This shaft carries one propeller of a mini drone, and a crown wheel drives it. We use 400,000 a year. Heights count from the top face of the lower bush.

- Bushes: 2.04 mm bore, from -2 to 0 and from 7.2 to 9.2. The space below is closed at -2.
- Crown wheel: nylon, 1.97 mm bore, pressed on from above over a straight knurl on the shaft. Its back must sit at 0.7 and its hub then ends at 7.0, which leaves 0.2 mm of end play.
- Propeller hub: bore 2.04 mm with two flats 1.74 mm apart, from 10.4 to a blind end at 14.0. An M1 x 3 screw comes down through the hub and reaches 2.2 mm past that end.

Peak torque is 3.3 N mm, lift about 0.3 N, speed up to 14,000 rpm. At rest the rotor's weight lies on the lower bush. The aircraft may land in dewy grass.

Two things need a shoulder at the same place: the crown wheel's back and the lower bush's face. A collar 3 mm across and 0.7 mm thick serves both.

Turned from 3 mm bar, the shaft would lose more than half its metal as chips. At 400,000 a year I cut 2 mm stainless wire and head the collar in one blow; the finished shaft is 15.7 mm long. Type 304 can be cold headed and resists damp.

Two ground flats, 1.7 mm apart, begin 0.2 mm below the hub and run to the end. They carry the torque, so the screw only clamps. The M1 thread is 2.7 mm deep for the screw's 2.2 mm, over a drilled hole of 3.4 mm. Beside the thread 0.35 mm of metal is left at each flat, the thinnest place. The lower end has a small lead-in for its bush.

A straight knurl of 20 grooves carries the crown wheel's torque. On a plain shaft the wheel would have only 0.03 mm of grip, and soaked nylon grows by some 2.5 %: its 1.97 mm bore would open to 2.02 mm and slip. So I roll the knurl to 2.05 mm over its crests, which then still stand 0.015 mm deep in the nylon. Over 4 mm of length the peak torque presses on them with about 3 N/mm², which wet nylon bears easily. The knurl runs from 2 to 6 mm, clear of both bushes.

The model, in CadQuery:

```python
"""Rotor shaft. z = 0 lies 1.2 mm below the top face of the lower bush, from which the brief counts its heights."""

import cadquery as cq

ROTOR_SCREW = (1, 3, 0.25)  # machine screw in the middle of each hub: diameter, length, pitch
SHAFT_D = 2
SHAFT_Z = (-0.5, 15.2)
COLLAR_D = 3
COLLAR_Z = (1.2, 1.9)
SHAFT_FLATS = (1.7, 11.4)  # two flats drive the hub: across them, and where they begin
SHAFT_HOLE = (0.75, 3.4, 2.7)  # tap drill, its depth and the thread's
SHAFT_KNURL = (2.05, 3.2, 7.2)  # straight knurl under the crown wheel: diameter over its crests, from, to
KNURL_GROOVES = (20, 1.87)  # count, diameter at their bottoms; rolling moves their metal into the crests

SHAFT_PROFILE = [(0, SHAFT_Z[0]), (SHAFT_D / 2 - 0.15, SHAFT_Z[0]), (SHAFT_D / 2, SHAFT_Z[0] + 0.2), (SHAFT_D / 2, COLLAR_Z[0]),
                 (COLLAR_D / 2 - 0.1, COLLAR_Z[0]), (COLLAR_D / 2, COLLAR_Z[0] + 0.1), (COLLAR_D / 2, COLLAR_Z[1] - 0.1), (COLLAR_D / 2 - 0.1, COLLAR_Z[1]),
                 (SHAFT_D / 2, COLLAR_Z[1]), (SHAFT_D / 2, SHAFT_Z[1] - 0.2), (SHAFT_D / 2 - 0.1, SHAFT_Z[1]), (0, SHAFT_Z[1])]


def beside_flats(across, z0, z1):
    """What two flats take from a round."""
    middle = (across + SHAFT_D) / 2
    return (cq.Workplane("XY", origin=(0, 0, z0))
            .pushPoints([(0, middle), (0, -middle)])
            .rect(2 * SHAFT_D, SHAFT_D)
            .extrude(z1 - z0))


def knurl_grooves():
    """The knurl's grooves, with sides at 90 degrees to each other."""
    (crests, z0, z1), (count, bottom) = SHAFT_KNURL, KNURL_GROOVES
    reach = (crests - bottom) / 2 + 0.03
    groove = (cq.Workplane("XY", origin=(0, 0, z0))
              .polyline([(bottom / 2, 0), (bottom / 2 + reach, -reach), (bottom / 2 + reach, reach)])
              .close()
              .extrude(z1 - z0))
    return [groove.rotate((0, 0, 0), (0, 0, 1), 360 * k / count) for k in range(count)]


drill, deep, tapped = SHAFT_HOLE
end = SHAFT_Z[1]
shaft = cq.Workplane("XZ").polyline(SHAFT_PROFILE).close().revolve(360, (0, 0), (0, 1))

# Knurl that grips the crown wheel
crests, knurl_from, knurl_to = SHAFT_KNURL
shaft = shaft.union(cq.Workplane("XY", origin=(0, 0, knurl_from)).circle(crests / 2).extrude(knurl_to - knurl_from))
for groove in knurl_grooves():
    shaft = shaft.cut(groove)
shaft = shaft.cut(beside_flats(*SHAFT_FLATS, end))

# Tapped hole for the rotor screw
shaft = shaft.faces(">Z").workplane(origin=(0, 0, end)).cboreHole(drill, ROTOR_SCREW[0], tapped, deep)

result = shaft
```
